- Two of these, on opposite sides of a hub, stop a cardboard core from slipping on it.
- Hub: 75 diameter, with a flat-bottomed slot 10 wide whose floor is 32.5 from the axis.
- Fixing point: an M3 thread in the slot's floor, which is the datum. The slot runs 78 mm from it toward the hub's foot.
- Core: 76.2 bore, pushed on by hand from the datum's end and pulled off the same way.
- Torque to hold with the pair: 0.4 N m.
- Cores are changed several times a shift for years.
- 240 a year.

A bowed strip, fixed at one end and free to slide at the other, grips without any moving joint.

From a 7 mm half-foot at the screw it rises 4.7 over 34 and falls again over 34. Both ramps are about 8°, so the core slides on and off by hand. Free, the crest stands 2 higher than inside a core.

The strip is 301 spring steel, 9.5 x 0.6. Over its 68 span it has a stiffness of about 11 N/mm, so 2 mm gives 22 N. Two leaves hold 2 x 22 N x 0.3 x 0.038 m = 0.5 N m, above the 0.4 needed. Bending stress is about 490 MPa, well inside what hard 301 strip stands.

It is laser-cut, so no punch is needed, then bent and tumbled to take the burr off the edges that rub on card.

The model, in build123d:

```python
"""Core leaf. Drawn pressed in by the core, which comes on along x, up a ramp of 8 degrees; the far end slides in the hub's slot."""

import math
from build123d import *

CLEAR = {3: 3.4, 4: 4.5, 5: 5.5, 6: 6.6, 8: 9, 10: 11, 12: 13}
UP = (0, 0, 1)


def shifted(points, to):
    return [(x + to[0], y + to[1]) for x, y in points]


HUB_D = 75
CORE_D = 76.2
LEAF_SINK = 5
LEAF_W, LEAF_T, LEAF_R, LEAF_FOOT, LEAF_RAMP = 9.5, 0.6, 3, 7, 34
LEAF_RISE = math.sqrt(CORE_D ** 2 - LEAF_W ** 2) / 2 - HUB_D / 2 + LEAF_SINK - LEAF_T


def sites(way, level, points):
    """Places on a face that looks along way; the points give the two other coordinates, in x, y, z order."""
    k = [abs(v) for v in way].index(1)
    across = (0, 1, 0) if k == 0 else (1, 0, 0)
    return [Plane((*p[:k], level, *p[k:]), x_dir=across, z_dir=way).location for p in points]


HIGH = (Align.CENTER, Align.CENTER, Align.MAX)


def drilled(places, d, depth):
    with Locations(*places):
        Cylinder(d / 2, depth, align=HIGH, mode=Mode.SUBTRACT)


with BuildPart() as leaf:
    with BuildSketch(Plane.XZ):
        with BuildLine():
            FilletPolyline(*shifted([(-LEAF_FOOT, 0), (LEAF_FOOT, 0), (LEAF_FOOT + LEAF_RAMP, LEAF_RISE), (LEAF_FOOT + 2 * LEAF_RAMP, 0)], (0, LEAF_T / 2)), radius=LEAF_R + LEAF_T / 2)
        trace(line_width=LEAF_T)
    extrude(amount=LEAF_W / 2, both=True)
    drilled(sites(UP, LEAF_T, [(0, 0)]), CLEAR[3], LEAF_T)

result = leaf.part
```
